Where an underwater arm's forearm rolls, a housing must turn round a fixed spindle, keep water out and carry the forearm. Lengths run down from the elbow block's lower face.

- Spindle: 11.94 mm diameter from 0 to 4.5.
- Upper bearing, 12 × 21 × 5 mm: from 4.5 to 9.5.
- Below it, a motor cup of 21.04 mm diameter is pressed in, to 0.15 mm short of the forearm's flange. It carries the lower bearing, 10 × 19 × 5 mm, from 15.5 to 20.5.
- Forearm flange at 21.5: four M2.5 threads at 15 mm radius, 90° apart; a 21 × 1 mm O-ring seals it.
- Elbow block: arc groove at 9.5 mm radius, 1.5 mm deep, for a 2 mm stop pin.
- Bending 6.5 N m; roll 0.7 N m.
- Water at 0.2 MPa. 10 a year.

Bearing, seal and cup share one axis, so they are bored into one turned piece of aluminium, 21 mm long. It starts 0.5 mm below the elbow block and so turns clear of it.

The neck is bored 12.2 mm, 0.13 mm off the spindle all round. A 14.4 mm groove in it holds a 1.5 mm O-ring that slides on the spindle, squeezed by 18%. Below, one 21 mm bore seats the bearing and then the cup, which keeps the bearing against its shoulder.

The body is 25 mm across. Its 2 mm wall bears 6.5 N m with about 8 MPa, so a full round flange would be wasted: the 37 mm rim is milled down to four lugs, 4 mm thick, one for each screw. The face between them has a recess 0.8 mm deep for the flange's O-ring, and the flanges close on metal.

A reamed hole in the top face takes the stop pin.

The part in CadQuery (millimetres):

```python
"""Roll collar."""

import math
import cadquery as cq

CLEARANCE = {2: 2.4, 2.5: 2.9, 3: 3.4, 4: 4.5}  # ISO 273 medium
CORD_GROOVE = 2
THIN_DEPTH = 0.8
SEAL_GAP, SEAL_RECESS = 0.2, 2.4  # over a sealed shaft's diameter: the bore that clears it, and the groove of its O-ring
BEARINGS = {"626": (6, 19, 6), "6800": (10, 19, 5), "6801": (12, 21, 5), "6802": (15, 24, 5), "6901": (12, 24, 6)}

ROLL_STOP_R = 9.5
COLLAR_D = 25
COLLAR_TOP = 12.5
ROLL_BEARING = 16.5
TUBE_TOP = 33.5
LUG_R, LUG_W, LUG_T = 15, 6.6, 4
ROLL_D = 12

LUG_BLANK = 2 * LUG_R + LUG_W + 0.4
ROLL_SEAL, COLLAR_BORE = COLLAR_TOP + 0.9, BEARINGS["6801"][1]
EDGE = 0.3


def turned_collar():
    """Radius against z of a turned piece, with a chamfer on each end of its outside and its bore."""
    outside, blank = COLLAR_D / 2, LUG_BLANK / 2
    neck, groove = (ROLL_D + SEAL_GAP) / 2, (ROLL_D + SEAL_RECESS) / 2
    bore, mouth = COLLAR_BORE / 2, (COLLAR_BORE + SEAL_RECESS) / 2
    return (
        cq.Workplane("XZ")
        .polyline([
            (outside - EDGE, COLLAR_TOP),
            (outside, COLLAR_TOP + EDGE),
            (outside, TUBE_TOP - LUG_T),
            (blank, TUBE_TOP - LUG_T),
            (blank, TUBE_TOP - EDGE),
            (blank - EDGE, TUBE_TOP),
            (mouth + EDGE, TUBE_TOP),
            (mouth, TUBE_TOP - EDGE),
            (mouth, TUBE_TOP - THIN_DEPTH),
            (bore, TUBE_TOP - THIN_DEPTH),
            (bore, ROLL_BEARING),
            (18.5 / 2, ROLL_BEARING),
            (18.5 / 2, ROLL_BEARING - 0.3),
            (neck, ROLL_BEARING - 0.3),
            (neck, ROLL_SEAL + CORD_GROOVE),
            (groove, ROLL_SEAL + CORD_GROOVE),
            (groove, ROLL_SEAL),
            (neck, ROLL_SEAL),
            (neck, COLLAR_TOP + EDGE),
            (neck + EDGE, COLLAR_TOP),
        ])
        .close()
        .revolve(360, (0, 0), (0, 1))
    )


def lugged_flange():
    base = cq.Workplane("XY", origin=(0, 0, TUBE_TOP - LUG_T))
    length = 2 * LUG_R + LUG_W
    return (
        base.circle(COLLAR_D / 2).extrude(LUG_T)
        .union(base.slot2D(length, LUG_W).extrude(LUG_T))
        .union(base.slot2D(length, LUG_W, 90).extrude(LUG_T))
        .edges("|Z")
        .filter(lambda e: abs(math.hypot(e.Center().x, e.Center().y) - COLLAR_D / 2) < 0.01)
        .fillet(2.1)
    )


def stop_pin_hole(d=2, depth=2.4):
    r = d / 2
    return (
        cq.Workplane("XZ", origin=(ROLL_STOP_R, 0, COLLAR_TOP))
        .polyline([(0, 0), (r + 0.3, 0), (r, 0.3), (r, depth), (0, depth + r * math.tan(math.radians(20)))])
        .close()
        .revolve(360, (0, 0), (0, 1))
    )


def make_roll_collar():
    """Its neck holds the O-ring and clears the spindle by 0.1. With 1 kg on the level forearm the two bearings carry 280 N each, a third
    of their static rating, and the neck moves by 0.03; at the elbow's peak they carry 550 N.
    z runs down from the middle of the elbow block, which is 12 above the block's lower face."""
    milled = (
        cq.Workplane("XY", origin=(0, 0, TUBE_TOP - LUG_T))
        .circle(LUG_BLANK / 2 + 1)
        .extrude(LUG_T)
        .cut(lugged_flange())
    )
    screw_holes = (
        cq.Workplane("XY", origin=(0, 0, TUBE_TOP - LUG_T))
        .polarArray(LUG_R, 0, 360, 4)
        .circle(CLEARANCE[2.5] / 2)
        .extrude(LUG_T)
    )
    return turned_collar().cut(milled).cut(screw_holes).cut(stop_pin_hole())


result = make_roll_collar()
```
